We need a removable cover for the opening behind a laboratory instrument's syringe pump. Technicians take it off to change the syringe.

Datum: the opening's middle is x = 0, the rear panel's outer face y = 0 with y outward, and the top of the instrument's hood z = 0. The opening is 84 mm wide, from z = -18 to -212. Through it a valve cap 11 mm across reaches y = 22.3 at x = 0, z = -52.5; tube fittings spread to x = ±30 at about y = 4. M4 nuts sit in the panel at x = ±53, z = -55 and -200.

The hood's rear lip lies over the panel from z = 0 to -19 and stands 2.3 mm proud. The cover should finish level with the hood's top. A hose fitting begins 80 mm to one side of x = 0.

It carries no load but gets wiped with disinfectant. 150 a year.

The cover must clear a 22.3 mm projection, bridge the hood's lip and come off with ordinary screws. At 150 a year a mould doesn't pay, so it is printed in PA12 powder, which also allows a curved back with closed ends.

It is 124 mm wide, 220 high and 31 deep in the middle. Walls of 3 mm leave 28 mm inside, 5.7 mm clear of the valve cap. The back curves down to 16 mm at the sides, where nothing projects that far.

Four solid posts stand at the panel's nuts. They begin 45 mm from the middle, so they stay 3 mm outside the opening. Each has a 4.5 mm hole and a 9 mm recess that leaves 4 mm under the screw head, so short M4 screws reach the nuts.

A step 2.6 mm deep and 20 mm high at the top passes over the lip with 0.3 mm to spare, and lets the rest of the rim lie flat on the panel.

CAD program (FreeCAD, mm):

```python
"""Syringe cover. Origin on the rear panel, level with the hood's top."""

import FreeCAD as App
import Part
from FreeCAD import Vector

SHEET = 2  # aluminium covers; also their inside bend radius
SHELL = 3  # wall of the printed covers
CLEAR = {2: 2.4, 3: 3.4, 4: 4.5, 5: 5.5, 10: 10.5}
HOOD_TOP = 270
COVER_GAP = 0.3
HOOD_LIP = 19
BULGE_W, BULGE_SIDE, BULGE_DEPTH = 124, 16, 31
BULGE_H = 220
BULGE_SCREW_X = 53
BULGE_SCREW_Z = (70, 215)
BACK = Vector(0, 1, 0)

BULGE_SPOTS = [Vector(s * BULGE_SCREW_X, 0, z - HOOD_TOP) for s in (-1, 1) for z in BULGE_SCREW_Z]


def bulge(wall, start, end):
    half = BULGE_W / 2 - wall
    side = BULGE_SIDE - wall / 2
    right = Vector(half, side, start)
    left = Vector(-half, side, start)
    arc = Part.Arc(right, Vector(0, BULGE_DEPTH - wall, start), left).toShape()
    sides = Part.makePolygon([left, Vector(-half, 0, start), Vector(half, 0, start), right])
    plan = Part.Face(Part.Wire([arc] + sides.Edges))
    solid = plan.extrude(Vector(0, 0, end - start))
    corners = [e for e in solid.Edges if e.BoundBox.ZLength > 1 and e.CenterOfMass.y > side / 2]
    return solid.makeFillet(6 - wall, corners)


cover = bulge(0, -BULGE_H, 0)
cavity = bulge(SHELL, SHELL - BULGE_H, -SHELL)
bosses = [Part.makeBox(16, BULGE_DEPTH, 14, p - Vector(8, 0, 7)) for p in BULGE_SPOTS]
cover = cover.cut(cavity.cut(bosses))

# step over the hood's lip
step = Part.makeBox(
    2 * BULGE_W, SHEET + 2 * COVER_GAP, HOOD_LIP + 1, Vector(-BULGE_W, 0, -HOOD_LIP - 1)
)
cover = cover.cut(step)

for p in BULGE_SPOTS:
    cover = cover.cut(Part.makeCylinder(CLEAR[4] / 2, BULGE_DEPTH, p, BACK))
    cover = cover.cut(Part.makeCylinder(9 / 2, BULGE_DEPTH, p + BACK * 4, BACK))

result = cover.removeSplitter()
Part.show(result)
```
